Four posts hang a heavy lapping plate from the round plate above it. Together they carry 4.1 kN, and up to 6.2 kN when a wet plate sticks; as no four are equally long, count on two of them taking it all.

From the lower disc's top face as zero: the disc is 21 mm thick with an M16 thread right through, and something flat closes the thread's lower end. The upper plate's underside lies at 168 mm. An M12 screw comes down through it and reaches 18 mm below that face. A slurry trough's wall passes 37 mm from the post's axis.

The upper plate has to lie level, so length matters more than anything else. Slurry splashes the posts all day, and they are taken out only when the plate is worn. Make 240 a year.

Length between two shoulders decides this part, so it is a turned bar: C45, 25 mm in diameter and 168 mm from shoulder to top face. Zinc plating keeps the slurry off.

- The foot is an M16 stud, 20.5 mm long, so it stops 0.5 mm short of the disc's underside and the shoulder seats first.
- A 13 mm undercut next to the shoulder lets the thread run out, so the shoulder lies flat on the disc.
- The top is tapped M12 for 24 mm, 6 mm deeper than the screw reaches.
- 25 mm of diameter gives a shoulder that bears on 3.5 mm round the M16, inside its chamfer, and 6.5 mm of wall round the M12. It stands 24.5 mm clear of the trough.

The weakest section is the undercut, 133 mm². If two posts carry everything, each takes 3.1 kN, or 23 MPa.

A post that is round all the way up has nothing for a spanner to grip: it can't be tightened down on the disc, and may unscrew from it when the M12 screw is undone. So two opposite flats, 22 mm across, are milled from 20 to 35 mm above the shoulder. They leave 467 mm² of the bar, and the undercut stays the weakest section.

The part in OpenSCAD (millimetres):

```openscad
// Hanger post.

$fn = 96;

LEAD_IN = 1;
SHOULDER_R = 0.8;
POST_D = 25;
POST_H = 168;

// Spigot below the post
SPIGOT_D = 16;
SPIGOT_Z = -20.5;
NECK_D = 13;
NECK_Z = -4.5;
RAMP = 1;

// Spanner flats
FLATS_W = 22;
FLATS_Z0 = 20;
FLATS_Z1 = 35;

// M12 thread
THREAD_D = 12;
THREAD_DEPTH = 24;
PITCH = 1.75;
CORE_D = 10.2;

eps = 0.01;

module drill(d, z0, z1) {
    translate([0, 0, z1])
        cylinder(d = d, h = z0 - z1 + eps);
}

// Hole from the face z0 down to z1 that ends in the drill's point.
module blind(d, z0, z1) {
    rotate_extrude()
        polygon([
            [0, z1 - 0.3 * d],
            [d / 2, z1],
            [d / 2, z0 + eps],
            [0, z0 + eps]
        ]);
}

// Blind tapped hole from the face z0; the core drill runs on by three pitches.
module tap(z0, z1) {
    blind(CORE_D, z0, z1 - 3 * PITCH);
    drill(THREAD_D, z0, z1);
}

// Two opposite flats for a spanner, from z0 up to z1.
module flats(across, z0, z1) {
    for (angle = [0, 180])
        rotate([0, 0, angle])
            translate([across / 2, -POST_D / 2, z0])
                cube([POST_D, POST_D, z1 - z0]);
}

// Turned piece: square edges get a lead-in, the square shoulder a radius.
module post() {
    rotate_extrude()
        polygon(concat(
            [
                [0, SPIGOT_Z],
                [SPIGOT_D / 2 - LEAD_IN, SPIGOT_Z],
                [SPIGOT_D / 2, SPIGOT_Z + LEAD_IN],
                [SPIGOT_D / 2, NECK_Z - RAMP],
                [NECK_D / 2, NECK_Z + RAMP]
            ],
            [for (i = [0 : 24])
                let (a = 180 - 90 * i / 24)
                [NECK_D / 2 + SHOULDER_R * (1 + cos(a)), SHOULDER_R * (sin(a) - 1)]],
            [
                [POST_D / 2 - LEAD_IN, 0],
                [POST_D / 2, LEAD_IN],
                [POST_D / 2, POST_H - LEAD_IN],
                [POST_D / 2 - LEAD_IN, POST_H],
                [0, POST_H]
            ]
        ));
}

difference() {
    post();
    tap(POST_H, POST_H - THREAD_DEPTH);
    flats(FLATS_W, FLATS_Z0, FLATS_Z1);
}
```
